- Guides a lifting platform and takes its side loads.
- Datum: the floor of a 20 mm socket in the platform, where the upper end seats. The socket is 21 mm deep; the 5 mm wall above can take a screw.
- Bush: dry polymer liners, 20 mm bore, 80 mm long. It lies 26 to 106 mm below the datum with the platform down.
- Travel: 60 mm up, and 3 mm beyond at each end. The column must stay in the bush's whole length.
- With the platform at its lowest, the robot's underside is 175 mm below the datum; nothing may stand out there.
- Bending: an estimated 78 N m at worst, on a sill.
- Four to a robot, 4,000 a year.

Dry liners need a hard, smooth surface, and hardened ground shafting is sold with one in this diameter. It only has to be sawn, faced and tapped; the ground surface stays as it is.

Both ends of the travel fix the length. At the upper stop the bush's lower end is 169 mm below the seat, and the robot's underside allows 175 mm. A length of 172 mm leaves 3 mm each way.

At 20 mm diameter, 78 N m gives 78,000 / (π x 20³ / 32) = 99 MPa, far below what this steel bears.

The upper end has an M8 thread, 20 mm deep in the soft core, for a screw through the platform. Both ends have a 1 mm chamfer, so that the column enters without cutting the liners.

CAD program (CadQuery, mm):

```python
"""Guide column. Its lower end is at z = 0; the brief's datum, where its upper end seats, is at z = 172."""

import cadquery as cq

GUIDE_D = 20
COLUMN_L = 172  # at the upper stop a column still stands 3 out of its bush
PITCH = {3: 0.5, 4: 0.7, 5: 0.8, 6: 1, 8: 1.25, 10: 1.5, 12: 1}


def tapped(body, m, depth):
    """Blind threads, drilled three pitches deeper."""
    return (
        body.faces(">Z").workplane().hole(m, depth)
        .faces(">Z").workplane().hole(m - PITCH[m], depth + 3 * PITCH[m])
    )


def make_guide_column():
    column = (
        cq.Workplane("XY")
        .circle(GUIDE_D / 2)
        .extrude(COLUMN_L)
        .faces("<Z or >Z")
        .edges()
        .chamfer(1)
    )
    return tapped(column, 8, 20)


result = make_guide_column()
```
